We need a cover for the round hand holes in the column and head of a welding robot's stand. Fitters reach through them to bolts and cable ties, perhaps twice a year.

Each hole is 250 mm across, in a flat painted steel wall 8 or 10 mm thick. Round it are four M6 threads on a 275 mm circle, at 45° to the plumb line. Datum is the hole's centre.

The cover keeps out spatter and grinding dust; it needn't be watertight. Somebody will lean on it, so allow 200 N at the middle. It stands indoors, close to people's sleeves. We need 300 a year.

The cover only has to bridge 250 mm and survive a push, so a flat disc is enough.

I take 2 mm DC01 sheet. Pushed inward, it rests on the edge of the hole. Its plate stiffness is 210,000 x 2³ / (12 x 0.91) = 154,000 N·mm, so 200 N at the middle bends it about 0.05 x 200 x 125² / 154,000 = 1 mm.

The disc is 295 mm across and overlaps the wall by 22.5 mm all round. Four 6.6 mm holes on the 275 mm circle leave 6.7 mm of sheet to the rim and 9.2 mm to the opening.

Laser cutting makes outline and holes in one pass, with no tool to pay for and nothing to bend. Powder coating protects the sheet. The round shape leaves no corner to catch a sleeve.

CAD program (CadQuery, mm):

```python
"""Round cover."""

import cadquery as cq

CLEAR = {3: 3.4, 4: 4.5, 5: 5.5, 6: 6.6, 8: 9, 10: 11, 12: 13.5, 16: 17.5, 20: 22}
COVER_D = 295
COVER_CIRCLE = 275
COVER_SHEET = 2

result = (
    cq.Workplane("XY")
    .circle(COVER_D / 2)
    .polarArray(COVER_CIRCLE / 2, 45, 360, 4)
    .circle(CLEAR[6] / 2)
    .extrude(COVER_SHEET)
)
```
